- Guards the cables that rise through the hollow gear of a robot's base.
- Datum: the top of the gear's turning boss, which has three M3 threads on Ø54 and a Ø44.2 bore.
- Inside it, an input shaft with a Ø36 bore begins 3 mm below the datum. Shaft and belt pulley together reach down to 88.5 mm below it and spin at up to 4,500 rpm. The heads of the pulley's six M4 screws, on Ø45, spin with it and reach down to 92.5 mm.
- Two cable looms, each Ø14, pass side by side and twist by 170° either way.
- Above the boss, Ø90 is free.
- Quantity: 400 a year.

The cables must never touch the spinning shaft, so the sleeve hangs from the slow boss and runs right through shaft and pulley. It reaches 94 mm down from the boss and ends 5.5 mm below the pulley, which is 1.5 mm below the heads of its screws.

Its diameter is squeezed from both sides. Two looms of 14 mm need 28, so the bore is 29. The shaft's bore is 36, so the outside is 34, which leaves 1 mm all round and a wall of 2.5 mm. A short Ø44 shoulder centres the sleeve in the boss and keeps that gap even; it ends 1 mm above the shaft.

A Ø64 flange, 3 mm thick, takes the three M3 screws. Both ends of the bore are bevelled where the looms twist over them. I turn it in acetal, which is smooth against the cable sleeves.

The model, in build123d:

```python
"""Base sleeve."""

import math
from collections import namedtuple
from types import SimpleNamespace as Sizes
from build123d import *

SHOULDER_X, SHOULDER_Z = 20, 375  # axis 2 from the middle of the foot
UPPER_ARM = 435  # axis 2 to axis 3
FOREARM = 468  # axis 3 to the wrist centre, along axis 4
RANGES = ((-170, 170), (-100, 125), (-155, 75), (-190, 190), (-120, 120), (-360, 360))  # the forks' floors end axes 2 and 3
X, Y, Z = Vector(1, 0, 0), Vector(0, 1, 0), Vector(0, 0, 1)
STOCK = 2  # left on castings for machining
LEAD = 0.5  # lead-in chamfer of seats and spigots
PLAY, WIDE_PLAY = 0.03, 0.12  # a spigot is this much under its bored seat; over 100 the seat is milled
TIGHT = 0.02  # a seat that grips is this much under its dowel or small bearing
DIAMOND = Sizes(land=0.25, play=0.01, shank=0.75, flank=30)  # the head's lands and undersize, and the shank, as shares of the diameter
JOURNAL_PLAY, HARD_COAT = 0.04, 0.025  # a hub's journal is turned this much under its bearing, and hard anodising brings it up to g6
CREEP_RING = Sizes(cord=1.5, depth=1.2, width=2)  # an O-ring in the journal keeps the inner ring from turning, and lets it slide
FLOAT = 0.5  # from a support bearing's inner ring to the shoulder of its hub
PITCH = {3: 0.5, 4: 0.7, 5: 0.8, 6: 1, 8: 1.25, 10: 1.5, 12: 1.75, 14: 1.5, 16: 2}  # M14 is the fine thread of the grease plugs
TAP_DRILL = {3: 2.5, 4: 3.3, 5: 4.2, 6: 5, 8: 6.8, 10: 8.5, 12: 10.2, 14: 12.5, 16: 14}
CLEAR = {3: 3.4, 4: 4.5, 5: 5.5, 6: 6.6, 8: 9, 10: 11, 12: 13.5}
HEAD = {3: 5.5, 4: 7, 5: 8.5, 6: 10, 8: 13, 10: 16, 12: 18}  # ISO 4762
POINT = 140  # drill point angle
Motor = namedtuple("Motor", "watts torque frame pilot pilot_h pcd screw holes flange stator brake length shaft shaft_l key end_screw amps grams")
MOTOR_750 = Motor(750, 2.4, 80, 70, 3, 90, 6, 4, 8, 72, 106, 128, 19, 35, 6, 6, 4.8, 2800)
MOTOR_400 = Motor(400, 1.3, 60, 50, 3, 70, 5, 4, 7, 68, 98, 118, 14, 30, 5, 5, 2.8, 1500)
MOTOR_100 = Motor(100, 0.32, 40, 30, 2.5, 46, 4, 2, 5, 49, 75, 93, 8, 20, 3, 3, 1.1, 600)
Cup = namedtuple("Cup", "size ratio rated od flange pcd n screw body out disc disc_t spigot spigot_l cord teeth_d out_pcd out_n out_screw adapter collar pilot reach bore start motor grams")
CUP_32 = Cup(32, 120, 178, 138, 12, 125, 12, 6, 113, 45, 80, 15, 100, 5, 2, 81, 55, 8, 10, 19, 8, 100, 8, 26, 0, MOTOR_750, 3200)
CUP_25 = Cup(25, 100, 87, 107, 10, 96, 10, 5, 86, 37, 67, 12, 78, 4, 1.5, 63.5, 42, 8, 8, 16, 5, 86, 7, 20, 0, MOTOR_400, 1500)
CUP_14 = Cup(14, 50, 7, 70, 7, 63, 8, 3, 56, 25, 31, 9, 42, 2.5, 1, 35.5, 13, 6, 3, 12, 4, 56, 5, 7, 22.5, MOTOR_100, 480)  # its output is drilled to order, inside the tool flange's recess
DRIVE_PINS = Sizes(d=4, length=9, pcd=25, depth=4)  # two diamond pins carry the torque from the axis 6 output to the tool flange, and leave the centring to its pilot
Hollow = namedtuple("Hollow", "size ratio rated ring ring_pcd ring_n ring_screw od flange out pcd n screw boss boss_h teeth_d shaft bore collar collar_l collar_pcd collar_screw ring_start sleeve_pcd grams")
HOLLOW_32 = Hollow(32, 100, 137, 115, 100, 16, 5, 142, 22, 46, 132, 12, 5, 90, 6, 81, 44, 36, 54, 14, 45, 4, 0, 54, 4300)
HOLLOW_20 = Hollow(20, 50, 33, 70, 46, 12, 4, 90, 17, 36, 82, 12, 3, 56, 4, 51, 26, 21, 34, 14, 27.5, 3, 15, 36, 1350)
Bearing = namedtuple("Bearing", "name d od width grams")
BEARING_2, BEARING_3, BEARING_5 = Bearing("6822", 110, 140, 16, 500), Bearing("6818", 90, 115, 13, 280), Bearing("6807", 35, 47, 7, 30)
GREASE_PLUG = Sizes(thread=14, length=12, collar=19, collar_t=3, key=6, key_depth=7, ring=18, ring_t=1.5)  # DIN 908, on a DIN 7603 ring
POST = Sizes(thread=3, hexagon=5.5, length=80, male=6, female=7)  # hexagon spacer
SLEEVE_1 = Sizes(od=34, bore=29, flange=64, length=94)
AXIS_2 = Sizes(centre=Vector(SHOULDER_X, 0, SHOULDER_Z), side=70, cheek=72, seat=86, hub_seat=79, seam=106, stop=262, wall=6.5, cup=CUP_32, bearing=BEARING_2,
               disc=86, disc_pocket=114, disc_pcd=99, disc_n=12, disc_screw=6, disc_t=8, web=14, hub=116, hub_pocket=136, hub_bore=103, hub_flange=134, hub_pcd=124, hub_n=8, hub_screw=4, hub_t=5, hub_sink=3,
               zero=(84.5, -35, 6), wall_t=10, notch=(66, 97), tie=(38, -64), legs=((55, -91.5), (50, -128)), earth=(-48, -90), range=RANGES[1],
               screws=[(56, 49), (-50, 55), (62, -53), (-62, -53), (-15, -104)])
AXIS_3 = Sizes(centre=Vector(0, 0, UPPER_ARM), side=66, cheek=68, seat=80, hub_seat=75, seam=93, stop=333, wall=6, cup=CUP_25, bearing=BEARING_3,
               disc=68, disc_pocket=91, disc_pcd=78, disc_n=10, disc_screw=5, disc_t=7, web=12, hub=95, hub_pocket=114, hub_bore=83, hub_flange=113, hub_pcd=103, hub_n=8, hub_screw=4, hub_t=5, hub_sink=3,
               stop_r=56, zero=(70, 0, 6), wall_t=10, notch=(60, 80), tie=(35, -52), legs=((44, -87.5), (37, -115)), earth=(-44, -76), range=RANGES[2],
               screws=[(59, 18), (-16, 60), (-58, -22), (-10, -90)])
SLEEVE_4 = Sizes(od=19.5, bore=16, flange=44, length=73)
SLEEVE_FLANGE_T = 3
AXIS_5 = Sizes(centre=Vector(FOREARM, 0, 0), side=35, cheek=36.5, seat=44, hub_seat=44, seam=48, stop=205, pocket=76, bearing=BEARING_5,
               hub=39, hub_pocket=62, hub_bore=28, hub_flange=59, hub_pcd=50, hub_n=4, hub_screw=4, hub_t=4, hub_sink=0, zero=(47.5, 55, 4), range=RANGES[4],
               screws=[(x, s * z) for x, z in ((-230, 37), (-128, 38), (-26, 36), (37, 19)) for s in (1, -1)])
LINER_5 = Sizes(bore=25, flange=37, flange_t=2, tight=0.08)  # lines the axis 5 hub
ZERO_6 = Sizes(wrist=37.5, flange=21, d=3, depth=7)  # notches in line with the flange's dowel hole
FLANGE = Sizes(d=40, t=14, pcd=31.5, screw=5, recess=20, recess_depth=7, dowel=5, pilot=2)  # ISO 9409-1-31.5-4-M5


def facing(at, way):
    """The plane at a point whose normal is way."""
    return Plane(origin=at, x_dir=Y if abs(Vector(way).X) > 0.5 else X, z_dir=way)


def on(at, way, turn=0):
    return facing(at, way).location * Rot(0, 0, turn)


def polar(r, angle):
    return r * math.cos(math.radians(angle)), r * math.sin(math.radians(angle))


def circle_of(at, way, pcd, n, start=0):
    """The points of a bolt circle."""
    return [facing(at, way).from_local_coords(polar(pcd / 2, start + 360 * k / n)) for k in range(n)]


def revolved(*outline):
    """A solid of revolution about z through (radius, z) corners."""
    return Solid.revolve(Face(Wire.make_polygon([(r, 0, z) for r, z in outline])), 360, Axis.Z)


def tube(bore, d, low, high):
    return revolved((bore / 2, low), (d / 2, low), (d / 2, high), (bore / 2, high))


def slab(at, way, size, r, height, taper=0):
    """A prism on a rounded rectangle."""
    with BuildSketch(mode=Mode.PRIVATE) as outline:
        RectangleRounded(*size, r)
    return prism(outline.sketch, facing(at, way), height, taper)


def prism(sketch, plane, height, taper=0):
    face = sketch.faces()[0].moved(plane.location)
    return Solid.extrude_taper(face, plane.z_dir * height, taper) if taper else Solid.extrude(face, plane.z_dir * height)


class Flat(namedtuple("Flat", "name way at size r height")):
    """A face or pocket floor at `at`, cleared over a rounded rectangle to height above it."""

    def solids(self):
        return [slab(self.at, self.way, self.size, self.r, self.height)]


class Seat(namedtuple("Seat", "name way at d depth cored inner fit lead", defaults=(False, False))):
    """A round bore. cored: the hole that is there before; inner: the hole in its floor; fit: H7; lead: chamfered."""

    def solids(self):
        r, over = self.d / 2, 2 * STOCK
        mouth = [(r, -LEAD), (r + LEAD + 1, 1), (r, 1)] if self.lead else []
        return [revolved((0, -self.depth), (r, -self.depth), *mouth, (r, over), (0, over)).moved(on(self.at, self.way))]


class Holes(namedtuple("Holes", "name way points d depth kind", defaults=("drill",))):
    """Drilled, reamed ("ream"), flat-bottomed ("sink") or tapped ("tap") holes; d and depth are those of the finished part."""

    @property
    def drill(self):
        return TAP_DRILL[self.d] if self.kind == "tap" else round(self.d - 0.2, 1) if self.kind == "ream" else self.d

    @property
    def drill_depth(self):
        return self.depth + (2 * PITCH[self.d] if self.kind == "tap" else 1 if self.kind == "ream" else 0)

    @property
    def cone(self):
        return 0 if self.kind == "sink" else self.drill / 2 / math.tan(math.radians(POINT / 2))

    def solids(self):
        step = [(self.drill / 2, -self.depth), (self.d / 2, -self.depth)] if self.drill != self.d else []
        hole = revolved((0, -self.drill_depth - self.cone), (self.drill / 2, -self.drill_depth), *step, (self.d / 2, 1), (0, 1))
        return [hole.moved(on(point, self.way)) for point in self.points]


class Arc(namedtuple("Arc", "name way at r start end width depth")):
    """A round-ended slot on a circle about `at`, counter-clockwise from start to end."""

    def solids(self):
        with BuildSketch(mode=Mode.PRIVATE) as slot:
            SlotArc(Edge.make_circle(self.r, start_angle=self.start, end_angle=self.end), self.width)
        return [prism(slot.sketch, facing(self.at - self.way * self.depth, self.way), self.depth + STOCK)]


class Groove(namedtuple("Groove", "name way at bore d depth")):
    """A ring groove in a face."""

    def solids(self):
        return [tube(self.bore, self.d, -self.depth, STOCK).moved(on(self.at, self.way))]


def machine(features):
    """Cuts the features out of the part that is being built: faces and bores first, then holes."""
    for kinds in ((Flat,), (Seat, Arc, Groove), (Holes,)):
        cutters = [solid for feature in features if isinstance(feature, kinds) for solid in feature.solids()]
        if cutters:
            add(cutters, mode=Mode.SUBTRACT)


def thread_depth(screw, engaged):
    """How deep a hole is tapped for a screw that reaches so far into it."""
    return engaged + math.ceil(3.2 * PITCH[screw]) / 2


Turned = namedtuple("Turned", "outer inner holes grooves", defaults=((), ()))


def steps(*lengths, inside=False):
    """A stepped profile from (diameter, from z, to z), with every outer corner chamfered."""
    sign, corners = -1 if inside else 1, []
    for k, (d, low, high) in enumerate(lengths):
        for z, way, other in ((low, 1, k - 1), (high, -1, k + 1)):
            step = sign * (d - lengths[other][0]) / 2 if 0 <= other < len(lengths) else 99
            edge = [(d / 2 - sign * LEAD, z), (d / 2, z + way * LEAD)][::way]
            corners += edge if d and step > 2 * LEAD else [(d / 2, z)]
    return corners


def spigot(seat):
    return seat - (PLAY if seat <= 100 else WIDE_PLAY)


def ring_of(z, pcd, n, start=0):
    return circle_of((0, 0, z), Z, pcd, n, start)


def output_disc(axis):
    """z = 0 lies on the reducer's output; the spigot centres in its bore, the body in the cheek. The grease plug's hole also leads to the wave generator's screw."""
    cup, seat = axis.cup, axis.seat - axis.side + 1
    top = seat + axis.disc_t
    return Turned(steps((spigot(cup.bore), -3, 0), (spigot(axis.disc), 0, seat), (axis.disc_pocket - 3, seat, top)),
                  steps((0, -3, axis.web), (cup.out_pcd + HEAD[cup.out_screw] + 4, axis.web, top), inside=True),
                  [Holes("output screws", Z, ring_of(axis.web, cup.out_pcd, cup.out_n), CLEAR[cup.out_screw], axis.web + 1),
                   Holes("cheek screws", Z, ring_of(top, axis.disc_pcd, axis.disc_n), CLEAR[axis.disc_screw], axis.disc_t + 1),
                   Holes("grease plug", Z, [Z * axis.web], GREASE_PLUG.thread, axis.web + 6, "tap")])


def journal_middle(axis):
    return axis.side - axis.hub_seat - axis.bearing.width / 2


def support_hub(axis):
    """z = 0 lies on the cheek's seat; the bearing's inner ring slides along the journal, so that the reducer alone places the link."""
    shoulder, middle = axis.side - axis.hub_seat + FLOAT, journal_middle(axis)
    end, points = middle - axis.bearing.width / 2, ring_of(axis.hub_t, axis.hub_pcd, axis.hub_n, 180 / axis.hub_n - 90)
    sinks = [Holes("counterbores", Z, points, HEAD[axis.hub_screw] + 0.5, axis.hub_sink, "sink")] if axis.hub_sink else []
    return Turned(steps((axis.bearing.d - JOURNAL_PLAY, end, shoulder), (spigot(axis.hub) - HARD_COAT, shoulder, 0), (axis.hub_flange, 0, axis.hub_t)),
                  [(axis.hub_bore / 2 + 1.5, end), (axis.hub_bore / 2, end + 1.5), (axis.hub_bore / 2, axis.hub_t - 3), (axis.hub_bore / 2 + 3, axis.hub_t)],
                  [*sinks, Holes("cheek screws", Z, points, CLEAR[axis.hub_screw], axis.hub_t + 1)],
                  [(axis.bearing.d - 2 * CREEP_RING.depth, middle - CREEP_RING.width / 2, middle + CREEP_RING.width / 2)])


def hub_liner(axis):
    """It is pressed into the hub, whose z it shares, and covers both its edges."""
    end, top, bore = journal_middle(axis) - axis.bearing.width / 2 - 0.5, axis.hub_t + LINER_5.flange_t, LINER_5.bore / 2
    return Turned(steps((axis.hub_bore + LINER_5.tight, end, axis.hub_t), (LINER_5.flange, axis.hub_t, top)),
                  [(bore + 0.7, end), (bore, end + 0.7), (bore, axis.hub_t), (bore + LINER_5.flange_t, top)])


def motor_points(motor, z):
    return ring_of(z, motor.pcd, motor.holes, 45)


def drum_points(motor, z):
    """The posts of a cable drum stand beside two flats of its motor."""
    return ring_of(z, motor.frame + 10, 2)


def motor_adapter(cup, drum=True):
    """z = 0 lies on the reducer's flange; an O-ring fills the step at the mouth of its recess, and the motor's holes stop short of the grease."""
    motor, floor, gland = cup.motor, -cup.spigot_l - 0.3, -0.75 * cup.cord
    pilot, recess, groove = motor.pilot_h + 0.5 - cup.adapter, cup.spigot / 2, cup.spigot / 2 + 1.3 * cup.cord
    bore = steps((motor.pilot, -cup.adapter, pilot), (2 * motor.shaft + 4, pilot, floor), inside=True)
    return Turned(steps((spigot(cup.pilot), -cup.adapter, -cup.collar), (cup.od, -cup.collar, 0)), [*bore, (recess, floor), (recess, gland), (groove, gland), (groove, 0)],
                  [Holes("motor screws", -Z, motor_points(motor, -cup.adapter), motor.screw, thread_depth(motor.screw, cup.reach), "tap"),
                   Holes("reducer screws", -Z, ring_of(-cup.collar, cup.pcd, cup.n, cup.start), CLEAR[cup.screw], cup.collar + 1),
                   *([Holes("drum posts", -Z, drum_points(motor, -cup.adapter), POST.thread, thread_depth(POST.thread, POST.male), "tap")] if drum else [])])


def cable_sleeve(sleeve, unit):
    """z = 0 lies on the hollow unit's boss; the sleeve keeps the cables off the fast input shaft."""
    bore, top = sleeve.bore / 2, SLEEVE_FLANGE_T
    return Turned(steps((sleeve.od, -sleeve.length, -2), (unit.shaft, -2, 0), (sleeve.flange, 0, top)),
                  [(bore + 0.7, -sleeve.length), (bore, 0.7 - sleeve.length), (bore, top - 3), (bore + 3, top)],
                  [Holes("screws", Z, ring_of(top, unit.sleeve_pcd, 3), CLEAR[3], top + 1)])


FLANGE_FACE = FLANGE.t - FLANGE.pilot
FLANGE_FLOOR = FLANGE_FACE - FLANGE.recess_depth
FLANGE_WEB, FLANGE_WELL = FLANGE_FLOOR - CUP_14.out_screw, CUP_14.out_pcd + HEAD[CUP_14.out_screw] + 1  # one well under the recess takes the heads of the output screws, with the room of DIN 974
TURNED = {
    "shoulder disc": output_disc(AXIS_2),
    "elbow disc": output_disc(AXIS_3),
    "shoulder hub": support_hub(AXIS_2),
    "elbow hub": support_hub(AXIS_3),
    "wrist hub": support_hub(AXIS_5),
    "wrist liner": hub_liner(AXIS_5),
    "shoulder adapter": motor_adapter(CUP_32),
    "elbow adapter": motor_adapter(CUP_25),
    "wrist adapter": motor_adapter(CUP_14, drum=False),
    "base sleeve": cable_sleeve(SLEEVE_1, HOLLOW_32),
    "forearm sleeve": cable_sleeve(SLEEVE_4, HOLLOW_20),
    "tool flange": Turned(steps((FLANGE.d - 0.02, -FLANGE.pilot, FLANGE_FACE)),
                          steps((CUP_14.disc + PLAY, -FLANGE.pilot, 0), (0, 0, FLANGE_WEB), (FLANGE_WELL, FLANGE_WEB, FLANGE_FLOOR), (FLANGE.recess, FLANGE_FLOOR, FLANGE_FACE), inside=True),
                          [Holes("output screws", Z, ring_of(FLANGE_WEB, CUP_14.out_pcd, CUP_14.out_n), CLEAR[CUP_14.out_screw], FLANGE_WEB + 1),
                           Holes("zero notch", Z, ring_of(FLANGE_FACE, 2 * ZERO_6.flange, 1, 90), ZERO_6.d, ZERO_6.depth, "sink"),
                           Holes("tool screws", Z, ring_of(FLANGE_FACE, FLANGE.pcd, 4, 45), FLANGE.screw, thread_depth(FLANGE.screw, 6), "tap"),
                           Holes("tool dowel", Z, ring_of(FLANGE_FACE, FLANGE.pcd, 1, 90), FLANGE.dowel, 6, "ream"),
                           Holes("drive pins", Z, ring_of(FLANGE_FACE, DRIVE_PINS.pcd, 2), DRIVE_PINS.d * DIAMOND.shank - TIGHT, FLANGE_FACE + 0.5, "ream")]),
}
piece = TURNED["base sleeve"]

with BuildPart() as part:
    with BuildSketch(Plane.XZ):
        Polygon(*piece.outer, *reversed(piece.inner), align=None)
        for root, low, high in piece.grooves:
            with Locations((root / 2, low)):
                Rectangle(root, high - low, align=Align.MIN, mode=Mode.SUBTRACT)
    revolve(axis=Axis.Z)
    machine(piece.holes)

result = part.part
```
